- The body of a fan-cooled 300 W motor. It holds the stator, joins both end pieces and sheds about 150 W of heat into air blown along its outside.
- Stations run from its front face; the rear end piece seats at 134 mm.
- Stator core: Ø100.09 × 80 mm, from 22 to 102 mm. It takes up to 3.8 N·m, and must not turn even with the winding at its 120 °C limit.
- End pieces: spigots Ø99.92 × 3 mm, and four M4 screws each on Ø108, at 45°. They centre the rotor in a 0.3 mm air gap.
- Terminal box on one flat side: M4 screws at 38 and 74 mm, earth screw at 92 mm, Ø9 lead hole at 120 mm, all 10 to 11 mm off centre.
- Four M8 screw heads, Ø13 on Ø140 at 45°, must pass outside.
- 600 a year.

The section is the same over almost the whole length, so I extrude it in 6063; 600 frames need about 80 m a year. It is a Ø119 tube with a 30 mm flat pad and four fins on each side, all within a 120 mm square. The square's corners stay open for the air, and the M8 heads pass the tube with 4 mm to spare.

One Ø100 bore runs through. It takes the stator and both spigots, so rotor and stator share one centre line. The wall is 9.5 mm thick, enough for the M4 threads in its ends without bosses.

The core is shrunk in, 0.09 mm over size. Aluminium grows faster than steel, by about 11 millionths per degree, so the grip is gone after a rise of 0.09 / (100 × 0.000011) = 82 °C. A 3 mm hole through the wall therefore takes a pin, which needs to hold only 3.8 / 0.05 = 76 N.

The box's screws and lead hole all fall on one pad.

CAD program (FreeCAD, mm):

```python
"""Motor frame, along z. Its front face lies at z = 10, so a station is z less 10."""

import FreeCAD as App
import Part
from FreeCAD import Vector

PITCH = {2.5: 0.45, 3: 0.5, 4: 0.7, 5: 0.8, 6: 1, 8: 1.25, 10: 1.5, 16: 1.5}  # ISO 261; M16 is fine
TAP_DRILL = {2.5: 2.05, 3: 2.5, 4: 3.3, 5: 4.2, 6: 5, 8: 6.8, 10: 8.5, 16: 14.5}
MOTOR = 120
MOTOR_FLANGE = 10
FRAME_D, FRAME_END, FIN_END, FIN, FIN_PLACES, FRAME_PAD = 119, 144, 139, 5, (22.5, 32.5), 30
FRAME_BAND_D = 118.5
FIN_R = 0.5  # corners of the extrusion
FRAME_THREAD = (4, 12)
FRAME_SCREW_CIRCLE = 108
STATOR_D = 100
STACK_FROM = 32
STACK = 80
STATOR_PIN = (3, 12, 0.6)
STATOR_PIN_ANGLE = 180
BOX_AT = 90
BOX_DROP = 30
BOX_SCREWS = [(19, -42), (19, -6)]
LEAD_HOLE = (20, 40)
EARTH_SCREW = (20, 12)
LEAD_GROMMET = (9, 6.5, 17)
X = Vector(1, 0, 0)
Z = Vector(0, 0, 1)


def between(count):
    """Evenly spaced angles that straddle the x axis."""
    return [360 * (k + 0.5) / count for k in range(count)]


def blind_hole(d, depth, drill, drill_depth):
    """A tapped or reamed hole down from z = 0, with its pilot hole and drill point."""
    corners = [(0, 0), (d, 0), (d, -depth), (drill, -depth), (drill, -drill_depth), (0, -drill_depth - 0.18 * drill), (0, 0)]
    section = Part.Face(Part.makePolygon([Vector(c / 2, 0, z) for c, z in corners]))
    return section.revolve(Vector(0, 0, 0), Z, 360)


def tap(d, depth):
    return blind_hole(d, depth, TAP_DRILL[d], depth + 2 * PITCH[d])


def box_hole(place, d):
    """A hole through the wall under the terminal box."""
    across, up = place
    return Part.makeCylinder(d / 2, 14, Vector(-MOTOR / 2, BOX_DROP - across, BOX_AT + up), X)


def frame_extrusion():
    """The extruded section: a tube with a pad and four fins on each side."""
    length = FIN_END - MOTOR_FLANGE
    bars = []
    for place, width in [(0, FRAME_PAD)] + [(side * place, FIN) for place in FIN_PLACES for side in (-1, 1)]:
        bars.append(Part.makeBox(width, MOTOR, length, Vector(place - width / 2, -MOTOR / 2, MOTOR_FLANGE)))
        bars.append(Part.makeBox(MOTOR, width, length, Vector(-MOTOR / 2, place - width / 2, MOTOR_FLANGE)))
    body = Part.makeCylinder(FRAME_D / 2, length, Vector(0, 0, MOTOR_FLANGE))
    body = body.multiFuse(bars).removeSplitter()
    return body.makeFillet(FIN_R, [e for e in body.Edges if e.BoundBox.ZLength > length / 2])


frame = frame_extrusion()
band = Part.makeCylinder(FRAME_BAND_D / 2, FRAME_END - FIN_END, Vector(0, 0, FIN_END))
frame = frame.fuse(band).removeSplitter()
frame = frame.cut(Part.makeCylinder(STATOR_D / 2, FRAME_END))

holes = []
lead_in = Part.makeCone(STATOR_D / 2, STATOR_D / 2 + 0.7, 0.7, Vector(0, 0, -0.7))
thread = tap(*FRAME_THREAD).translated(Vector(FRAME_SCREW_CIRCLE / 2, 0, 0))
for end in (
    App.Placement(Vector(0, 0, MOTOR_FLANGE), App.Rotation(X, 180)),
    App.Placement(Vector(0, 0, FRAME_END), App.Rotation()),
):
    holes.append(lead_in.transformed(end.toMatrix()))
    for angle in between(4):
        holes.append(thread.rotated(Vector(0, 0, 0), Z, angle).transformed(end.toMatrix()))
holes += [box_hole(place, 4) for place in (*BOX_SCREWS, EARTH_SCREW)]  # M4
holes.append(box_hole(LEAD_HOLE, LEAD_GROMMET[0]))
pin_hole = Part.makeCylinder(STATOR_PIN[0] / 2, 14, Vector(MOTOR / 2, 0, STACK_FROM + STACK / 2), Vector(-1, 0, 0))
holes.append(pin_hole.rotated(Vector(0, 0, 0), Z, STATOR_PIN_ANGLE))

result = frame.cut(holes)
Part.show(result)
```
